Needed: the upper bearing of a drone's right rear arm hinge, fitted from below into a hollow shoulder. Datum: the fold axis at the knuckle's underside; x outboard, y aft, z up. The axis leans 2.3°, mostly aft.

- The knuckle's top is 14.1 mm up. On it stands a hollow trunnion, 7.2 mm across, 2.4 mm high, tapering 5° a side; motor leads leave through its top.
- Full thrust presses the trunnion sideways with 89 N; a hand that pushes the open arm against its stop, with about 500 N for a moment.
- The shoulder's pocket has walls all round: x −6.7 to about 7.2, y −16 to 7. Beside the axis its outer wall is nearer, at x 6, and above z 15.5 it leans in, to x 4.3 at z 17.6. A boss for a 1.6 mm screw ends at (1.4, −9, 17.6).
- The folded arm points forward and must stop here. Its inner flank lies at x −1.2 from 12 mm ahead of the axis. A hand may press 30 N at 164 mm.
- An opening in the tub's wall, x −8.6 to −7.4, y −11 to −2.5, z 1 to 15, must be closed.
- 12,000 a year.

Three jobs meet in one small space: bearing, end stop and shutter. A single moulding in PA6-GF30 does them all, and its wear face needs no bush: 89 N on a trunnion about 7 mm wide and 2.3 mm deep is under 6 MPa. The hand's 500 N makes about 31 MPa, but only for a moment and with the arm at rest.

The bearing is a closed ring, so the trunnion can't spread it. But outboard, where the shoulder's wall leans in, the ring thins from 1.7 mm at the underside to 1 mm at the trunnion's top, and at z 17.6, where the rest of the plate ends, it would be 0.1 mm, an edge that the mould won't fill. So the plate's top lies at z 16.5 outboard of x 2 and aft of y −4, level with the trunnion's; the ring keeps about 1 mm there, with the shoulder's wall behind it. Its bore is 7.4 mm at the mouth, follows the trunnion's taper, and is open above for the leads. The plate fills the pocket with 0.05 to 0.15 mm of play, so side load goes into the shoulder's walls and the single 1.6 mm screw only holds the plate up. The screw's head is sunk into the underside, clear of the knuckle.

A block below the plate meets the folded arm's flank over 6 mm. The hand's 4.9 N m acts there at about 12.5 mm: 390 N, some 30 MPa.

An apron 1.2 mm thick hangs from the inboard edge and closes the opening in the tub.

CAD program (build123d, mm):

```python
"""Right bearing plate, mirrored from the left one. The origin is the drone's: the brief's datum stands at (-41, 69.5, 36.5), and outboard is -x."""

import math
from functools import cache
from types import SimpleNamespace as Sizes
from build123d import *

REAR_EAR = [(30, 36), (48.7, 50.5, 5), (50, 58, 8), (48.8, 70, 8), (46, 80, 5), (30, 90.2)]
REAR_EAR_TOP = [(30, 44), (39.5, 47.5, 2), (40.5, 57, 3), (40, 67, 3), (38.5, 72, 2), (30, 75)]
DUCT_Y = (50, 60, 66.9)
DUCT_WINDOW = (58.5, 62.5)
BEARING_Y, BEARING_TOP, BEARING_SCREW, BEARING_SCREW_Z, FOLD_STOP_Y = (53.4, 76.5), 54.1, (42.4, 60.5), 52.8, (54, 60)  # the plate in each rear shoulder
SMALL_CLEAR = 1.8
REAR = Sizes(hinge=(41, 69.5, 36.5), heading=-90, hand=1, swing=129.5, tilt=2.3, reach=164, beam_y=5, motor_y=12.6, half=6.1, end_half=5.9, seat_top=15.5,
             relief=27, tab=(99, 110, -7.4), lamp=13, screws=(73, 193, 313), through=3, leg_turn=13, key_turn=0, lead_z=11.1, lead_turn=(4.8, 4.9, 9.9),
             leg=[(-1.4, 6.3, 0, 8, 6.8), (-3.5, 7, 0, 7.1, 6.3), (-7, 7, 0, 6.7, 6.1), (-25.3, 6.7, 0, 5.1, 4.8)])
BEAM_MID = 12
BEAM_LEAN = 2.5
NECK = (0.9, 5.7, 12)
KNUCKLE_H = 14.1
KNUCKLE_PLAY = 0.15
TRUNNION_D = 7.2


def tan(degrees):
    return math.tan(math.radians(degrees))


def cut(*tools):
    add(list(tools), mode=Mode.SUBTRACT)


def rod(a, b, d, end=None):
    a, b = Vector(a), Vector(b)
    plane, length = Plane(a, z_dir=b - a), (b - a).length
    return Solid.make_cylinder(d / 2, length, plane) if end in (None, d) else Solid.make_cone(d / 2, end / 2, length, plane)


def post(x, y, z0, z1, d, draft=0):
    """A round boss or hole, d across at z0, that narrows toward z1."""
    return rod((x, y, z0), (x, y, z1), d, d - 2 * abs(z1 - z0) * tan(draft))


def inset(points, by):
    """The polygon with each side moved inward; corner radii follow."""
    corners, out = [Vector(p[0], p[1]) for p in points], []
    sense = math.copysign(1, sum(a.cross(b).Z for a, b in zip(corners, corners[1:] + corners[:1])))
    for k, p in enumerate(points):
        u, v = (corners[k] - corners[k - 1]).normalized(), (corners[(k + 1) % len(points)] - corners[k]).normalized()
        q = corners[k] + Vector(-u.Y - v.Y, u.X + v.X) * (sense * by / (1 + u.dot(v)))
        out.append((q.X, q.Y, max(p[2] - by * math.copysign(1, sense * u.cross(v).Z), 0.1)) if len(p) > 2 else (q.X, q.Y))
    return out


def spot(u, v, w, axis):
    return Vector({"x": (w, u, v), "y": (u, w, v), "z": (u, v, w)}[axis])


def outline(points, level, axis="z", crown=None):
    """A closed wire square to the axis, from corners (u, v[, radius]). crown: the number of a corner through which an arc joins its neighbours."""
    corners, runs, edges = [spot(p[0], p[1], level, axis) for p in points], [], []
    for k, p in enumerate(points):
        here = corners[k]
        if len(p) < 3:
            runs.append([here])
            continue
        u, v = (corners[k - 1] - here).normalized(), (corners[(k + 1) % len(points)] - here).normalized()
        half = math.acos(u.dot(v)) / 2
        runs.append([here + u * (p[2] / math.tan(half)), here + (u + v).normalized() * (p[2] / math.sin(half) - p[2]), here + v * (p[2] / math.tan(half))])
    if crown:
        runs[crown - 1:crown + 2] = [corners[crown - 1:crown + 2]]
    for run, following in zip(runs, runs[1:] + runs[:1]):
        if len(run) == 3:
            edges.append(Edge.make_three_point_arc(*run))
        if (following[0] - run[-1]).length > 1e-6:
            edges.append(Edge.make_line(run[-1], following[0]))
    return Wire(edges)


def stack(levels, axis="z"):
    """A solid ruled through outlines: (level, corners), ..."""
    return Solid.make_loft([outline(points, level, axis) for level, points in levels], ruled=True)


def prism(points, a, b, draft=0, axis="z"):
    """The outline at a, drawn along the axis to b and narrowing on the way."""
    if not draft:
        return Solid.extrude(Face(outline(points, a, axis)), spot(0, 0, b - a, axis))
    return stack([(a, points), (b, inset(points, abs(b - a) * tan(draft)))], axis)


def rect(u0, u1, v0, v1, r=0):
    return [(u, v, r) if r else (u, v) for u, v in ((u0, v0), (u1, v0), (u1, v1), (u0, v1))]


def block(x0, x1, y0, y1, z0, z1, r=0, draft=0):
    return prism(rect(x0, x1, y0, y1, r), z0, z1, draft)


def leaning(arm, hand=1, most=90):
    """The knuckle in its arm's frame: the fold axis leans, so that the foot drops as the arm opens."""
    about = hand * (180 + arm.swing / 2)
    return Rot(0, 0, about) * Rot(hand * min(arm.tilt, most), 0, 0) * Rot(0, 0, -about)


def fold_place(arm, side=1):
    x, y, z = arm.hinge
    return Pos(side * x, y, z) * Rot(0, 0, arm.heading) * leaning(arm, arm.hand * side)


def under_knuckle(arm, z):
    """All that lies below the level z of a left knuckle."""
    return block(-45, 45, -45, 45, z - 30, z).moved(fold_place(arm))


def trunnion_socket(arm, depth):
    return post(0, 0, KNUCKLE_H, KNUCKLE_H + depth, TRUNNION_D + 0.2, 5).moved(fold_place(arm))


def shoulder_room(play=0):
    return stack([(44, inset(REAR_EAR, 1.5 + play)), (52, inset(REAR_EAR, 1.8 + play)), (62.5, inset(REAR_EAR_TOP, 1.1 + play))])


def shoulder_hollow(front, back, play=0):
    return shoulder_room(3 * play) & block(34.3 + play, 60, front + play, back - 2 * play, 46, 66, draft=0.6)


def fold_stop():
    """The block that a folded rear root's inner flank bears on."""
    x, y, z = REAR.hinge
    start, end = NECK[0] - NECK[1], REAR.beam_y - REAR.half - 0.1
    flank = lambda v: (x + start + (end - start) * min((y - v) / NECK[2], 1) + (BEARING_TOP - z - BEAM_MID) * tan(BEAM_LEAN) - 0.04, v)
    return prism([(34.6, FOLD_STOP_Y[0]), flank(FOLD_STOP_Y[0]), flank(y - NECK[2]), flank(FOLD_STOP_Y[1]), (34.6, FOLD_STOP_Y[1])], BEARING_TOP, z + BEAM_MID, BEAM_LEAN)


@cache
def make_left_bearing_plate():
    """The upper bearing of a rear hinge, a closed ring. It is 3 wide or more inboard and ahead, where full thrust presses it with 89 N, 6 MPa; outboard it thins to 1 at its lowered top."""
    with BuildPart() as plate:
        add(shoulder_hollow(*BEARING_Y, 0.05) & block(30, 60, 40, 90, 40, BEARING_TOP))
        apron = (32.4, 33.6, DUCT_WINDOW[0] + 0.25, DUCT_Y[2] - 0.25)
        add(block(apron[0], 35, *apron[2:], 50, BEARING_TOP))
        cut(under_knuckle(REAR, KNUCKLE_H + KNUCKLE_PLAY))
        add([fold_stop(), block(*apron, 52, 37.2, draft=0.55)])
        cut(trunnion_socket(REAR, 5), post(*BEARING_SCREW, 45, 60, SMALL_CLEAR), post(*BEARING_SCREW, BEARING_SCREW_Z, 45, 3.3, -1))
        # The top is lower outboard, where the shoulder's wall leans in and would leave the ring a feather edge
        cut(block(43, 60, 65.5, 80, 53, 60, draft=-1))
    return plate.part


piece = make_left_bearing_plate()
plane = Plane.YZ

with BuildPart() as other:
    add(piece)
    mirror(about=plane, mode=Mode.REPLACE)

result = other.part
```
